While the fibres of an MPO ferrule are being bonded, liquid epoxy must not run out of its back. Please design the dam.

Datum is the ferrule's rear face. Ahead of it the ferrule has a pocket 3.4 x 1.4 mm, with 0.25 mm corner radii, 2.3 mm deep. Behind it a spacer has a pocket of the same section, 1.5 mm deep; the spacer must bear on the ferrule, not on your part.

Twelve coated fibres, 0.24 mm in diameter at 0.25 mm pitch, pass through in a flat row on the axis. Your part is slid along them by hand before it is seated. The epoxy cures at about 100 °C. We need 100,000 a year.

It has to seal, slide along the fibres by hand and survive the cure, which points to silicone rubber, pressed in a hot mould.

The outside is 3.45 x 1.45 mm, 0.025 mm a side over the pocket. That is a light push fit; more squeeze would close the slot on the fibres.

The row is 11 x 0.25 + 0.24 = 2.99 mm wide, so the slot is 3.05 x 0.4 mm with rounded corners. It is one straight slot, formed by a blade in the mould. It leaves up to 0.08 mm above and below the fibres; whether that holds the epoxy back is to be tested.

The length is 3.7 mm: 2.3 in the ferrule and 1.4 in the spacer. That stays 0.1 mm short of the spacer's floor, so the spring force passes from spacer to ferrule and not through rubber.

CAD program (CadQuery, mm):

```python
"""Boot. x = 0 is its rear end, 1.4 mm behind the ferrule's rear face; +x points forward, into the ferrule."""

import cadquery as cq

CAVITY_W, CAVITY_H, CAVITY_R = 3.4, 1.4, 0.25
CAVITY_L = 2.3
BOOT_OUT, BOOT_SLOT_W, BOOT_SLOT_H, BOOT_GRIP = 1.4, 3.05, 0.4, 0.05  # a light push fit, in which the slot stays open
COAT_D = 0.24

slot = (
    cq.Workplane("YZ")
    .rect(BOOT_SLOT_W, BOOT_SLOT_H)
    .extrude(BOOT_OUT + CAVITY_L)
    .edges("|X")
    .fillet(COAT_D / 2)
)

boot = (
    cq.Workplane("YZ")
    .rect(CAVITY_W + BOOT_GRIP, CAVITY_H + BOOT_GRIP)
    .extrude(BOOT_OUT + CAVITY_L)
    .edges("|X")
    .fillet(CAVITY_R)
    .cut(slot)
)

result = boot
```
